A robot's mast is steadied by a long diagonal strut from its head to a corner of the base, and one such strut is needed a year. It runs between two end fittings whose 25 mm shoulders face each other 1,213 mm apart; from each shoulder a spigot 21.7 mm in diameter reaches 30 mm toward the other, cross-drilled for an M5 bolt 15 mm from the shoulder, both bolts parallel. The pivots beyond the fittings are 1,277 mm apart. With the arm loaded the strut is pushed with up to 260 N, and bumps may bring 500 N of push or pull, while every gram high on the mast makes the robot easier to tip.

Buckling is what could fail a strut this long. A round 6061-T6 tube, 25 mm outside with a 1.5 mm wall, slips over the spigots with 0.3 mm to spare and ends flush with the shoulders. Between its pivots it buckles at π² x 69,000 x 7,676 / 1,277² = 3,200 N, six times the worst push, and it weighs only 0.36 kg.

The tube is sawn square to 1,213 mm, so that a push goes straight into the shoulders. A pull goes through the M5 bolts: 500 N / (2 x 5 x 1.5 mm²) = 33 MPa on the edges of the holes. Both 5.5 mm holes are drilled right through in the same direction, 15 mm from the ends. Nothing else is machined.

CAD program (FreeCAD, mm):

```python
"""Near brace. It lies along z, with z = 0 on the lower pivot; the tube begins at the lower fitting's shoulder, z = 32."""

import FreeCAD as App
import Part
from FreeCAD import Vector

CLEAR = {3: 3.4, 4: 4.5, 5: 5.5, 6: 6.6, 8: 9}  # clearance holes of metric screws, by size
TUBE = 25
WIDTH = 700
FRAME_TOP = 215
TOP_Z = FRAME_TOP - TUBE / 2
INNER_X = WIDTH / 2 - TUBE
BRACE_D, BRACE_WALL = 25, 1.5
NEAR_BRACE_FOOT, NEAR_BRACE_HEAD = -424, (252, 1286)  # along the right rail; the same and height
TANG_T = 10
TANG_L = 28
PLUG_RIM = 4
SPIGOT_L = 30

NEAR_ENDS = Vector(INNER_X - TANG_T / 2, NEAR_BRACE_FOOT, TOP_Z), Vector(INNER_X - TANG_T / 2, *NEAR_BRACE_HEAD)
NEAR_SPAN = (NEAR_ENDS[1] - NEAR_ENDS[0]).Length
PLUG_SEAT = TANG_L + PLUG_RIM
PLUG_BOLT = PLUG_SEAT + SPIGOT_L / 2
span = NEAR_SPAN

seat = Vector(0, 0, PLUG_SEAT)
length = span - 2 * PLUG_SEAT
tube = Part.makeCylinder(BRACE_D / 2, length, seat)
tube = tube.cut(Part.makeCylinder(BRACE_D / 2 - BRACE_WALL, length, seat))

for z in (PLUG_BOLT, span - PLUG_BOLT):
    hole = Part.makeCylinder(CLEAR[5] / 2, BRACE_D + 2, Vector(BRACE_D / 2 + 1, 0, z), Vector(-1, 0, 0))
    tube = tube.cut(hole)

result = tube
Part.show(result)
```
